This is the top sheet of a robot's rear cover, 200 a year, painted and seen by everyone. Datum: wheel axle, centreline, floor; minus X is rearward.

The top face is 270 mm up. At each side a 24 x 24 mm bevel leads down to the skirt, 370 mm out and 246 mm up. Rearward, a separate tail sheet begins at X -375. Where each bevel ends, a triangular filler meets you, with corners at (X, out, up) -272, 370, 270; -232, 370, 246; and -247, 346, 270. The front edge leans, from X -37 at the bevel's foot to X -48 at the top.

A lifting screen rises through the middle. It reaches 291.5 mm out and back to X -338.5, with corners of radius 66.5 mm, and continues forward past your edge. Its screw heads stand 2.2 mm further out, at the sides and the rear, and pass through your opening as it rises. Fingers must not follow it down. The right bevel carries an antenna (6.35 mm thread, X -98, 18 mm down the slope) and its clip: two M3, 13 mm apart, around X -132, 7 mm down.

The top and both bevels can be one piece. Folding them down from a single 1.5 mm DC01 sheet saves two long welds along the most visible edges. The edges at skirt, fillers and tail follow those neighbours and are welded to them; the front edge stays free.

The opening keeps 5.5 mm from the screen all round, too narrow for a finger. Where the screw heads pass, 3.3 mm is left, still enough for a welded cover's tolerance. It leaves a U: strips 49 mm wide beside the screen, and 30 mm behind it. The strip behind gets its stiffness from the tail sheet it is welded to.

Each fold stops partway along the sheet, at the filler. There I cut a small relief, 2 mm wide and 3 mm past the fold line, so that the metal doesn't tear or bulge where bent and flat sheet part.

The antenna's hole is 6.8 mm and is cut with the outline. Paint 0.1 mm thick takes 0.2 mm off its width: a 6.5 mm hole would shrink to 6.3 mm and stop the 6.35 mm thread, while this one leaves it 0.25 mm. So it needs no plug while the cover is painted, and the antenna's nut, 8 mm across flats, still covers it by 0.6 mm a side. The clip's two 3.4 mm holes are only 7 mm from the fold and could be drawn oval, so they are drilled after folding.

CAD program (FreeCAD, mm):

```python
"""Rear top."""

import math
import FreeCAD as App
import Part
from FreeCAD import Vector


def sin(degrees):
    return math.sin(math.radians(degrees))


def tan(degrees):
    return math.tan(math.radians(degrees))


SIDES = (-1, 1)  # right, left
CLEAR = {3: 3.4, 4: 4.5, 5: 5.5, 6: 6.6, 8: 9, 10: 11, 12: 13.5}  # clearance holes
HALF_W = 370
SKIN, SKIN_R = 1.5, 1.5
TOP_Z = 270
BEVEL = 24
CREASE_Z, TOP_Y = TOP_Z - BEVEL, HALF_W - BEVEL
LEAN = 24  # of the front edge, in degrees from the vertical, seen from the side
SEAM_X, SEAM_GAP = -29, 16  # at the crease
FACET_X = (-272, -232, -247)  # at the top edge, the crease and the top plate
TAIL_X = -374
ANTENNA_X = -98
ANTENNA_S = 18
CLIP_X = -132
CLIP_S = 7
CLIP_PITCH = 13
SPACER_D, SPACER_GAP = 574, 3  # a ring that turns inside the screen, and the gap between them
CARRIER_ENDS, CARRIER_Y = (-337, 310), SPACER_D / 2 + SPACER_GAP
SCREEN_R = 65
SCREEN_GAP = 5.5

UP = Vector(0, 0, 1)
SHOULDER_UP = Vector(0, -sin(45), sin(45))


def on_shoulder(x, s):
    """On the right shoulder, s down from its upper edge."""
    return Vector(x, -TOP_Y - s * sin(45), TOP_Z - s * sin(45))


def seam_x(z, end):
    """The edge of the front (1) or rear (-1) cover at that height."""
    return SEAM_X + end * SEAM_GAP / 2 - (z - CREASE_Z) * tan(LEAN)


def both_ways(points):
    """An outline from its half on the -y side."""
    return [*points, *[(x, -y) for x, y in reversed(points)]]


def polygon(points):
    return Part.Face(Part.makePolygon([*points, points[0]]))


def bore(places, d, depth):
    """Holes in the shoulder that reach so far to each side of their places."""
    return [Part.makeCylinder(d / 2, 2 * depth, p - SHOULDER_UP * depth, SHOULDER_UP) for p in places]


def carrier_opening():
    grow, depth = SKIN + SCREEN_GAP, 2 * SKIN
    length = CARRIER_ENDS[1] - CARRIER_ENDS[0] + 2 * grow
    width = 2 * (CARRIER_Y + grow)
    box = Part.makeBox(length, width, 2 * depth, Vector(CARRIER_ENDS[0] - grow, -width / 2, TOP_Z - depth))
    return box.makeFillet(SCREEN_R + grow, [e for e in box.Edges if e.BoundBox.ZLength > depth])


(a, b, c), front = FACET_X, seam_x(TOP_Z, -1)

# The bend takes this much of each facet, measured from their common edge
setback = (SKIN_R + SKIN) * tan(45 / 2)
bend_y = setback - TOP_Y
upper = on_shoulder(0, setback)
upper_x = c + (b - c) * (TOP_Z - upper.z) / BEVEL

relief = [(c - 2, -TOP_Y - 2 * BEVEL / (c - a)), (c - 2, 3 - TOP_Y), (c, 3 - TOP_Y)]
outline = both_ways([(TAIL_X, -HALF_W), (a, -HALF_W), *relief, (c, bend_y), (front, bend_y)])
flat = polygon([Vector(x, y, TOP_Z) for x, y in outline]).extrude(UP * -SKIN)

shoulder = polygon([
    Vector(seam_x(upper.z, -1), upper.y, upper.z),
    Vector(upper_x, upper.y, upper.z),
    Vector(b, -HALF_W, CREASE_Z),
    Vector(seam_x(CREASE_Z, -1), -HALF_W, CREASE_Z),
]).extrude(SHOULDER_UP * -SKIN)

bend = polygon([
    Vector(upper_x, bend_y, TOP_Z),
    Vector(front, bend_y, TOP_Z),
    Vector(front, bend_y, TOP_Z - SKIN),
    Vector(upper_x, bend_y, TOP_Z - SKIN),
]).revolve(Vector(0, bend_y, TOP_Z - SKIN - SKIN_R), Vector(1, 0, 0), 45)

right = [bend, shoulder]
left = [s.mirror(Vector(0, 0, 0), Vector(0, 1, 0)) for s in right]
top = flat.fuse(right + left).removeSplitter()

top = top.cut([
    carrier_opening(),
    *bore([on_shoulder(ANTENNA_X, ANTENNA_S)], 6.8, 2 * SKIN),  # lets the 6.35 thread through after painting
    *bore([on_shoulder(CLIP_X + s * CLIP_PITCH / 2, CLIP_S) for s in SIDES], CLEAR[3], 2 * SKIN),
])

result = top.removeSplitter()
Part.show(result)
```
